Four of these carry a drone's camera gimbal and keep rotor vibration out of the picture.

- Datum: the middle of the gap between two parallel plates. The gap is 12 mm and each plate is 1.5 mm thick.
- Each plate has an 8 mm hole; the two are in line.
- The upper plate is fixed to the aircraft and the lower one hangs from it.
- Hung mass: about 0.38 kg with filters, shared by four.
- The rotors shake the frame at about 70 Hz in hover.
- A 13 g landing pulls with about 12 N on each.
- Fitted and replaced by hand, with no loose fasteners.
- Outdoors, winter to 40 °C.
- 4,000 a year.

The piece must be soft in every direction and also hold weight in tension. A hollow silicone ball does both, and silicone keeps its softness in the cold.

The ball is 14 mm across and 12 mm high, to fill the gap. Its wall is 2.4 mm at the equator. How soft that comes out has to be measured with the camera on.

At each end an 8 mm neck fills the plate's hole, and a 12 mm lip beyond it overlaps the plate by 2 mm all round. A 5 mm bore runs right through, so the lip can fold when it is pulled through the hole. The bevel on the lip helps it in. In a hard landing the neck carries 12 N on 31 mm², about 0.4 MPa.

The lip is the weaker point. It is made to fold through the hole by hand, and nothing here shows that 12 N won't fold it back out and drop the gimbal. So the dampers don't carry the gimbal alone. On each side a loop of 1.5 mm nylon cord runs through the bores of that side's two dampers, over the upper plate and under the lower one. It is tied before the drone flies, with its knot on top, and 10 mm longer than a loop that is snug with the gimbal hanging. That lets the lower plate drop 5 mm, so that the balls stay free to move. If the lips let go, the gimbal hangs on the cords. Each of their four falls then takes the 12 N, and such a cord holds about 200 N even at its knot, which leaves room for the jerk as the slack runs out. Two cords are packed with each set of four dampers. They are pieces of their own, so the model below has only the damper.

The bore also lets the moulding core out. The hollow is 9.2 mm wide, so the silicone stretches by 84% as the core is drawn.

The model, in build123d:

```python
"""Damper. A hollow ball with a neck and a lip at each end; origin at its middle."""

from build123d import *

PLATE_T = 1.5
DAMPER_D = 14
DAMPER_GAP = 12
DAMPER_NECK = 8
DAMPER_LIP = 12
DAMPER_BORE = 5  # the 1.5 mm safety cord runs through it


def outline(points, radius=0, plane=Plane.XY):
    """A polygon with round corners, as a sketch on a plane."""
    turning = sum(a[0] * b[1] - a[1] * b[0] for a, b in zip(points, points[1:] + points[:1]))
    with BuildSketch(plane) as sketch:
        Polygon(*(points if turning > 0 else points[::-1]), align=None)
        if radius:
            fillet(sketch.vertices(), radius)
    return sketch.sketch


def section(points):
    """A section (radius, z) to revolve about z."""
    return outline(points, plane=Plane.XZ)


def curved(*runs, radius=0):
    """A closed outline on XZ; each run is two points (a line) or three (an arc), and lines join the runs."""
    with BuildSketch(Plane.XZ) as sketch:
        with BuildLine():
            for run, following in zip(runs, runs[1:] + runs[:1]):
                (ThreePointArc if len(run) == 3 else Line)(*run)
                if run[-1] != following[0]:
                    Line(run[-1], following[0])
        make_face()
        if radius:
            fillet(sketch.vertices(), radius)
    return sketch.sketch


def damper_hollow():
    half = DAMPER_GAP / 2 - 1.6
    with BuildPart() as hollow:
        revolve(curved(((0, -half), (DAMPER_BORE / 2, -half)), ((DAMPER_BORE / 2, -half), (DAMPER_D / 2 - 2.4, 0), (DAMPER_BORE / 2, half)), ((DAMPER_BORE / 2, half), (0, half))), Axis.Z)
    return hollow.part


gap, neck, lip = DAMPER_GAP / 2, DAMPER_NECK / 2, DAMPER_GAP / 2 + PLATE_T
shoulder = DAMPER_LIP / 2 - 0.6
with BuildPart() as damper:
    revolve(curved(((0, -gap), (shoulder, -gap)), ((shoulder, -gap), (DAMPER_D / 2, 0), (shoulder, gap)), ((shoulder, gap), (0, gap))), Axis.Z)
    for side in (1, -1):
        revolve(section([(r, side * z) for r, z in ((0, gap), (neck, gap), (neck, lip), (DAMPER_LIP / 2, lip), (DAMPER_LIP / 2, lip + 0.6), (DAMPER_LIP / 2 - 1, lip + 1.5), (0, lip + 1.5))]), Axis.Z)
    add(damper_hollow(), mode=Mode.SUBTRACT)
    Cylinder(DAMPER_BORE / 2, 2 * DAMPER_GAP, mode=Mode.SUBTRACT)

result = damper.part
```
